- Closes one long side of a low mobile platform, between floor plate and deck. 40 a year.
- Datum: middle of the opening, x along the platform, y up. The opening is 580 long and 120 high.
- Post faces stand 3 mm inside the plates' edges. They have M3 threads at x = 0, ±268 and ±278, each at y = −55, 0 and 55.
- Nothing may stand out past the plates' edges: wheels turn within 2 mm of them.
- Two range sensors with M14 threads sit at (±140, 37), held by nuts.
- Two axles pass through at (±185, −38), each inside a ring 15.5 across. The rings move 4.4 mm up and down and up to 2 mm lengthwise.
- Indoors, on mopped floors; knocks from feet and trolleys.

The panel has to fill a 3 mm recess and stay flush, so it is flat 3 mm 5052 sheet, cut by laser. It measures 577 × 119.2 mm, which leaves 1.5 mm at each end and 0.8 mm in height for paint and fitting.

The 15 screw holes are countersunk for M3. The heads sink 1.7 mm, so they lie flush beside the wheels and still leave 1.3 mm of sheet under them.

The axle openings are upright slots, 21 wide and 29 high, because the rings move mostly up and down. That leaves 6.75 mm above and below for 4.4 mm of travel, and 2.75 mm each side for 2 mm. A round 29 mm hole would clear as well, but would let in more dirt.

The sensor holes are 14.5 mm, so that an M14 thread still passes after painting.

The model, in build123d:

```python
"""Side wall. The outer face lies on z = WALL_T; x runs along the robot and y up."""

from build123d import *

CLEARANCE = 40
FLOOR_T = 10
WALL_H = 120
FLOOR_Z = CLEARANCE + FLOOR_T
MID_Z = FLOOR_Z + WALL_H / 2
WALL_T = 3
WALL_PLAY = 0.8
SIDE_WALL_L = 577
WALL_ROWS = (-55, 0, 55)  # screws, from the wall's middle
PORT_Z = 147
SIDE_PORT_Y = 140
PORT_HOLE = 14.5  # for M14 x 1, with room for the paint
AXLE_HOLE, AXLE_SLOT = 21, 29  # width and height: room for the rings' travel, lengthwise and up and down
SECOND_COLUMN = 10
SIDE_POST_Y = 268
SIDES = (-1, 1)
SIDE_SCREWS = [(y, z) for y in (-SIDE_POST_Y - SECOND_COLUMN, -SIDE_POST_Y, 0, SIDE_POST_Y, SIDE_POST_Y + SECOND_COLUMN) for z in WALL_ROWS]
WHEELBASE = 370
WHEEL_R = 72
CLEAR = {3: 3.4, 4: 4.5, 5: 5.5, 6: 6.6}
SINK = 2.24  # head of an ISO 10642 screw, in diameters

with BuildPart() as wall:
    with BuildSketch():
        Rectangle(SIDE_WALL_L, WALL_H - WALL_PLAY)
        with Locations(*[(s * SIDE_PORT_Y, PORT_Z - MID_Z) for s in SIDES]):
            Circle(PORT_HOLE / 2, mode=Mode.SUBTRACT)
        with Locations(*[(s * WHEELBASE / 2, WHEEL_R - MID_Z) for s in SIDES]):
            SlotOverall(AXLE_SLOT, AXLE_HOLE, rotation=90, mode=Mode.SUBTRACT)
    extrude(amount=WALL_T)
    with Locations(*[(x, y, WALL_T) for x, y in SIDE_SCREWS]):
        CounterSinkHole(CLEAR[3] / 2, SINK * 3 / 2, counter_sink_angle=90)

result = wall.part
```
